A quadcopter's arm folds by hand through 118 degrees toward +y. Datum: the pivot axis, x toward the motor, mm.

It turns on a 6.4 post between faces at z 3.6 and 9.85. Housing walls stop it open at y -8.4 and folded at y +1.8. A spring leaf, its back 7.1 from the axis, presses inward to radius 5.8, at 210 degrees when open and 92 when folded.

The motor stands at (77, -4.4), z 4.8: flange 14, three M1.6 screws on a 9 circle at 0, 120 and 240 degrees, wires 5 toward the pivot, shaft end 1.2 below with a clip 4 across, bell 16.6 across from 3.8 up. Its plug, 7.4 x 1.8, must pass through. Three 0.9 wires run hidden to the pivot and leave inboard.

A 1 mm cover with the leg closes the underside, with 1.4 screws at (33, -4.6) and (61, -4.6). Its cups meet the arm at z 3.3 round these, and at z 3.2 round the motor's screws, which hold it too. The leg's top is 8.4 wide, 6.2 to 13.1 from the motor at -24 degrees, and pushes up 10 N, 87 from the pivot. Stay above z 0. 50,000 a year.

The slot leaves the root only 6.2 mm of depth, and the landing load bends it there. At x = 9 the moment is 10 x 78 = 780 N mm. In PC-ABS with 1.1 mm walls that gives about 40 MPa. So the root's sides are 2.9 mm and its roof 1.6 mm, for about 18 MPa, and they taper to 1.1 mm farther out, where the beam is deeper and ridged.

The arm is moulded as a channel open below, so the wires are simply laid in. They pass round a hub of 4.2 mm radius in a groove 1.3 mm wide, entered through a slit. That slit is the weak place: I estimate up to 37 MPa, to be load tested.

The ring grows to 6.7 mm radius where the spring leaf runs, with a notch 0.3 mm deep for each end position. A cone at the open notch pushes the leaf back as the arm goes on. The motor sits in a round well with a slot for its plug, and a hood covers the leg's top.

CAD program (CadQuery, mm):

```python
"""Front left arm."""

import math
import cadquery as cq

DRAFT, PIN_DRAFT = 0.8, 0.6
SHUT_OFF = 3.2  # the lean of a window's edge where the mould's halves close on each other
COVE = 0.6
SMALL_COVE = 0.5
RIB = 1.0
SMALL_PILOT = 1.1
SHORT_SCREW = 4
ARM_L = 77  # pivot to motor, along the beam
FOLD = 118
SWEEP, OFFSET = 30, 4.4
ARM_IN, ARM_OUT = 1.8, -8.4  # the beam's two sides, from the pivot
ARM_WALL = 1.1
ROOT_WALL, ROOT_ROOF, ROOT_END, ROOT_TAPER = 2.9, 1.6, 25, 6  # sides and roof are thicker where the beam is shallow
ROOT_LOW, ROOT_TOP = 3.6, 9.8  # the flat root, above the arm's underside
RAMP_X, RAMP_L = 22.5, 4.5  # where the beam deepens
NECK_X = 9  # where the outer side turns in to the ring
NECK_COVE = 4.5
RIDGE_Y, RIDGE_FROM, RIDGE_LOW, RIDGE_HIGH = -4.6, 18.8, 11.0, 11.7
RIDGE_LINE = [(10, RIDGE_LOW - 0.1), (ARM_L, RIDGE_HIGH + 0.1)]
STEP_IN, STEP_OUT = 18.5, 15  # the slanted step from root to ridge, at each side
RING_R = 6.2
TRACK_R, TRACK_FROM = 6.7, 60  # the ring is larger inside the housing, where the detent leaf runs on it
JOURNAL_D = 6.5
HUB_R, WIRE_WAY, GROOVE_FLOOR = 4.2, 1.3, 5.1  # the motor wires go round the hub
WIRE_SLIT, GROOVE_END = (235, 250), 160  # they are laid in through a slit, and rise out of a groove that stays inboard through the fold
NOTCH_R, NOTCH_DEEP, NOTCH_LEAD_IN = 1.5, 0.3, (0.6, 1)
SEAT_R, SEAT_TOP = 9.2, 8.3
SEAT_FLOOR, SEAT_UNDER, SEAT_COVE = 4.8, 3.2, 0.4  # the cove lies within the chamfer of the motor's flange
PLUG_SLOT = (8.3, 2.2)  # the motor's plug passes through the seat
SCOOP_R = 13.3  # the ridge is scooped away round the bell
COVER_T = 1.0
COVER_SCREWS, COVER_SCREW_Y, COVER_CUP = (33, 61), -4.6, 2.3
LEG_ANGLE = -24  # from the beam
LEG_TOP = (6.2, 13.1, 8.4)
LEG_HOOD = 3.9  # sets the hood's slope, which comes down to about 3.6 at the leg's outer edge
ARM_ROUND = 0.4
SHIM_T = 0.3
END_PLAY = 0.05
FLANGE_D = 14
MOTOR_PCD = 9
LEAD_HOLE_R = 5
LEAD_HOLE_D = 2.6
THREAD_D = 1.6

motor = (ARM_L, -OFFSET)


def between(rows, at):
    """The value at a place in a table of (place, value) rows."""
    (a, u), (b, v) = next(((p, q) for p, q in zip(rows, rows[1:]) if at <= q[0]), rows[-2:])
    return u + (v - u) * (at - a) / (b - a)


def polar(r, angle, x=0, y=0):
    return x + r * math.cos(math.radians(angle)), y + r * math.sin(math.radians(angle))


def slope(angle):
    return math.tan(math.radians(angle))


def prism(plan, root, tip, draft, true_at):
    """A plan carried from the height root to the height tip. It narrows toward the tip by the draft, and has its own size at true_at."""
    wires = [plan((z - true_at) * slope(draft)).moved(cq.Location((0, 0, z))) for z in (root, tip)]
    return cq.Workplane(obj=cq.Solid.makeLoft(wires, True))


def post(at, d, root, tip, draft=DRAFT, true_at=None):
    """A round boss or core pin, d across at its tip, or at true_at."""
    true_at = tip if true_at is None else true_at
    way = math.copysign(1, tip - root)
    r_root, r_tip = (d / 2 + (true_at - z) * way * slope(draft) for z in (root, tip))
    return cq.Solid.makeCone(r_root, r_tip, abs(tip - root), cq.Vector(at[0], at[1], root), cq.Vector(0, 0, way))


def spun(profile, at=(0, 0)):
    """A profile of (radius, height) points turned about an upright axis."""
    return cq.Workplane("XZ", origin=(at[0], at[1], 0)).polyline(profile).close().revolve(360, (0, 0, 0), (0, 1, 0))


def beyond(origin, normal):
    """All that lies beyond a plane, on the side of its normal."""
    return cq.Workplane(cq.Plane(origin, normal=normal)).rect(80, 80).extrude(40)


def beam_plan(by):
    """The ring and the beam as far as the motor's axis, made smaller all round."""
    ring, track, inner, outer, end = RING_R - by, TRACK_R - by, ARM_IN - by, ARM_OUT + by, ARM_L - by
    lie = math.atan2(ARM_OUT, NECK_X) - math.acos(TRACK_R / math.hypot(NECK_X, ARM_OUT))
    touch = polar(track, math.degrees(lie))
    neck = (track - outer * math.sin(lie)) / math.cos(lie)
    # the cove between the beam's inner side and the ring
    y = ARM_IN + NECK_COVE
    x = math.sqrt((RING_R + NECK_COVE) ** 2 - y ** 2)
    turn = math.degrees(math.atan2(y, x))
    return (
        cq.Workplane()
        .moveTo(*touch)
        .lineTo(neck, outer)
        .lineTo(end, outer)
        .lineTo(end, inner)
        .lineTo(x, inner)
        .threePointArc(polar(NECK_COVE + by, 225 + turn / 2, x, y), polar(ring, turn))
        .threePointArc(polar(ring, (turn + TRACK_FROM) / 2), polar(ring, TRACK_FROM))
        .lineTo(*polar(track, TRACK_FROM + math.degrees(math.acos(ring / track))))
        .threePointArc((-track, 0), touch)
        .close()
        .val()
    )


def channel_plan(by):
    """The wire channel along the root and round the hub, made smaller all round."""
    inner, outer, start = HUB_R + by, HUB_R + WIRE_WAY - 0.01 - by, WIRE_SLIT[1] - 10
    end, side, r = ROOT_END - 3 - by, ARM_IN - ROOT_WALL - 0.01 - by, 1 - by
    # the rounded corner where the channel turns toward the hub
    y = side - r
    x = (HUB_R + 1 - y * math.sin(math.radians(300))) / math.cos(math.radians(300))
    return (
        cq.Workplane()
        .moveTo(*polar(inner, start))
        .lineTo(*polar(outer, start))
        .threePointArc(polar(outer, (start + 270) / 2), (0, -outer))
        .lineTo(end, -outer)
        .lineTo(end, side)
        .lineTo(x, side)
        .threePointArc(polar(r, 105, x, y), polar(r, 120, x, y))
        .lineTo(*polar(inner, 300))
        .threePointArc((0, -inner), polar(inner, start))
        .close()
        .val()
    )


def arm_underside():
    """All that lies under the arm's rim: the root is shallower than the beam."""
    profile = [(-30, ROOT_LOW), (RAMP_X, ROOT_LOW), (RAMP_X + RAMP_L, 0), (120, 0), (120, -45), (-30, -45)]
    return cq.Workplane("XZ").polyline(profile).close().extrude(40, both=True)


def motor_well(wall=0):
    """The motor's seat and the scoop round its bell; with wall, so much larger."""
    floor = SEAT_FLOOR - wall / ARM_WALL * (SEAT_FLOOR - SEAT_UNDER)
    well = spun([(0, floor), (FLANGE_D / 2 + 0.1 + wall, floor), (FLANGE_D / 2 + 0.2 + wall, SEAT_TOP - wall), (SEAT_R + 0.1 + wall / 2, SEAT_TOP - wall),
                 (SCOOP_R + 1.2 + wall / 2, RIDGE_HIGH + 1 - wall), (0, RIDGE_HIGH + 1)], motor)
    return well if wall else well.faces("<Z").edges().fillet(SEAT_COVE)


def leg_hood(wall=0):
    """The hood over a front leg; with wall, so much smaller."""
    fall = (SEAT_TOP - LEG_HOOD) / (LEG_TOP[1] - SEAT_R)
    brim, top = SEAT_R - 0.2 - wall / 2, SEAT_TOP - 0.1 - wall
    cone = spun([(0, -4), (0, top), (brim, top), (brim + 8, top - 8 * fall), (brim + 8, -4)], motor)
    near, far, wide = LEG_TOP[0] - 3 + wall, LEG_TOP[1] - wall, LEG_TOP[2] - 2 * wall
    grow = slope(DRAFT)  # the section has its own size at the rim, 1 above the hood's root
    section = cq.Sketch().rect(far - near + 2 * grow, wide + 2 * grow).vertices().fillet(1.3 - wall / 2 + grow)
    return (
        cq.Workplane(origin=((near + far) / 2, 0, -1))
        .placeSketch(section)
        .extrude(SEAT_TOP + 1, taper=DRAFT)
        .rotate((0, 0, 0), (0, 0, 1), LEG_ANGLE)
        .translate((*motor, 0))
        .intersect(cone)
    )


def arm_form():
    """The arm's outer body, reaching below its rim."""
    side, eaves = ARM_ROUND + 0.35, ROOT_TOP + 0.1
    left, right = ARM_IN - side, ARM_OUT + side
    sections = [
        cq.Workplane("YZ", origin=(x, 0, 0))
        .moveTo(left, eaves)
        .threePointArc(((left + RIDGE_Y) / 2, (eaves + ridge) / 2 + 0.15), (RIDGE_Y, ridge))
        .lineTo(right, eaves)
        .lineTo(right, eaves - 1)
        .lineTo(left, eaves - 1)
        .close()
        .val()
        for x, ridge in RIDGE_LINE
    ]
    corners = [cq.Vector(STEP_IN, ARM_IN, ROOT_TOP), cq.Vector(STEP_OUT, ARM_OUT, ROOT_TOP), cq.Vector(RIDGE_FROM, RIDGE_Y, RIDGE_LOW)]
    step = beyond(corners[0], (corners[1] - corners[0]).cross(corners[2] - corners[0]))
    beam = prism(beam_plan, -1, ROOT_TOP, DRAFT, 0).faces(">Z").edges().fillet(ARM_ROUND)
    seat = cq.Workplane(obj=post(motor, 2 * SEAT_R, -1, SEAT_TOP, true_at=0)).faces(">Z").edges().fillet(ARM_ROUND)
    return (
        cq.Workplane(obj=cq.Solid.makeLoft(sections, True))
        .cut(step)
        .union(beam)
        .union(seat)
        .union(leg_hood())
        .cut(motor_well())
    )


def groove(inner, outer, start, end, floor, lean=PIN_DRAFT):
    """Part of a ring, from one angle anticlockwise to another, sunk into the ring's top. It narrows downward; its last end has a lean of its own."""
    top = ROOT_TOP + 0.5
    high, low = ((ROOT_TOP - z) * slope(PIN_DRAFT) for z in (top, floor))
    return (
        spun([(inner + high, top), (outer - high, top), (outer - low, floor), (inner + low, floor)])
        .cut(beyond((0, 0, ROOT_TOP), (*polar(1, start - 90), -slope(PIN_DRAFT))))
        .cut(beyond((0, 0, ROOT_TOP), (*polar(1, end + 90), -slope(lean))))
    )


def notch_at(angle):
    return polar(TRACK_R - NOTCH_DEEP + NOTCH_R - 0.05, angle)


def beam_room():
    """The hollow in the beam: it follows the gable of the back, is rounded in its three corners, and sinks into the root's channel."""
    sections, lean, eaves = [], slope(DRAFT), ROOT_TOP + 0.1 - ARM_WALL
    for x, wall, sunk in ((RIDGE_FROM - 1, ROOT_WALL, 2.2), (RIDGE_FROM + 2, ROOT_WALL, 0), (ROOT_END, ROOT_WALL, 0), (ROOT_END + ROOT_TAPER, ARM_WALL, 0), (ARM_L, ARM_WALL, 0)):
        peak = between(RIDGE_LINE, x) - ARM_WALL
        gable = [(ARM_OUT + ARM_WALL + 0.35, eaves), (RIDGE_Y, peak), (ARM_IN - ARM_WALL - 0.35, eaves + 0.1)]
        outer, inner = ARM_OUT + wall, ARM_IN - wall
        top = [(y, between(gable, y) - sunk) for y in (inner - lean * eaves, RIDGE_Y, outer + lean * eaves)]
        points = [cq.Vector(x, y, z) for y, z in [(outer - lean, -1), (inner + lean, -1), *top]]
        section = cq.Face.makeFromWires(cq.Wire.makePolygon(points, close=True))
        sections.append(section.fillet2D(COVE, [v for v in section.Vertices() if v.Z > 0]).outerWire())
    return cq.Workplane(obj=cq.Solid.makeLoft(sections, True))


BASE_HOLES = [polar(MOTOR_PCD / 2, angle) for angle in (0, 120, 240)]
home = 180 + SWEEP  # where the detent leaf's nose meets the ring of the open arm

# the wire channel and what stands in it
seat_room = cq.Workplane(obj=post(motor, 2 * (SEAT_R - ARM_WALL), -1, SEAT_UNDER, true_at=0)).faces(">Z").edges().fillet(COVE)
root = prism(channel_plan, -1, ROOT_TOP - ROOT_ROOF, PIN_DRAFT, ROOT_LOW)
root = root.faces(">Z").edges("not <X").fillet(SMALL_COVE)  # coved but for its end, which opens into the slit
room = beam_room().union(leg_hood(ARM_WALL)).cut(motor_well(ARM_WALL)).union(seat_room).union(root)
for x in COVER_SCREWS:
    room = room.cut(post((x, COVER_SCREW_Y), 3.2, 13, COVER_CUP + COVER_T))
grow = 2 * (SEAT_FLOOR - COVER_T) * slope(DRAFT)
rib = cq.Workplane(origin=(SEAT_R - 1.4, 0, SEAT_FLOOR)).rect(2.8 + grow, RIB + grow).extrude(COVER_T - SEAT_FLOOR, taper=DRAFT)
for angle in (60, -75):  # the cover bears on these in a landing
    room = room.cut(rib.rotate((0, 0, 0), (0, 0, 1), angle).translate((*motor, 0)))

piece = arm_form().cut(arm_underside()).cut(room)

# the cone on which the arm turns, JOURNAL_D across at the middle of the ring
low, high = ROOT_LOW - SHIM_T, ROOT_TOP + END_PLAY
piece = (
    piece.cut(post((0, 0), JOURNAL_D, low - 0.5, high, PIN_DRAFT, (low + high) / 2))
    .cut(post((0, 0), JOURNAL_D, ROOT_LOW - 0.1, ROOT_LOW + 0.3, 45))
    .cut(post((0, 0), JOURNAL_D, ROOT_TOP + 0.1, ROOT_TOP - 0.3, 45))
)

for angle in (home, home - FOLD):
    piece = piece.cut(post(notch_at(angle), 2 * NOTCH_R, 12, ROOT_LOW - 0.1))
# a cone at the leading end of the open arm's notch pushes the detent leaf back as the arm goes on
wide, deep = NOTCH_LEAD_IN
piece = piece.cut(cq.Solid.makeCone(NOTCH_R + wide, NOTCH_R, deep, cq.Vector(*notch_at(home), ROOT_LOW), cq.Vector(0, 0, 1)))

# the groove in the ring's top, and the slit at its start, which is open from the side and from below
start, end = WIRE_SLIT
piece = piece.cut(groove(HUB_R, HUB_R + WIRE_WAY, GROOVE_END, start + 2, GROOVE_FLOOR))
piece = piece.cut(groove(HUB_R - 0.05, TRACK_R + 1, start, end, ROOT_LOW - 0.1, SHUT_OFF))

# cored holes for the cover's thread-forming screws, with their lead-in
mouth = COVER_CUP + COVER_T
for x in COVER_SCREWS:
    at = (x, COVER_SCREW_Y)
    piece = piece.cut(post(at, SMALL_PILOT, mouth - 1, mouth + SHORT_SCREW + 1, PIN_DRAFT, mouth + 2))
    piece = piece.cut(post(at, SMALL_PILOT, mouth - 0.05, mouth + 0.25, 45))

# the motor's shaft end, screws and leads
piece = piece.cut(
    cq.Workplane(origin=(*motor, SEAT_FLOOR))
    .circle(2.4)
    .pushPoints(BASE_HOLES)
    .circle(THREAD_D / 2 + 0.1)
    .pushPoints([(-LEAD_HOLE_R - 0.2, 0)])
    .circle(LEAD_HOLE_D / 2 + 0.3)
    .extrude(5, both=True)
)
piece = piece.cut(
    cq.Workplane(origin=(motor[0] - LEAD_HOLE_R, motor[1], SEAT_UNDER - 0.1))
    .rect(PLUG_SLOT[1], PLUG_SLOT[0])
    .extrude(SEAT_FLOOR + SEAT_COVE - SEAT_UNDER + 0.1)
    .edges("|Z")
    .fillet(1)
)

result = piece
```
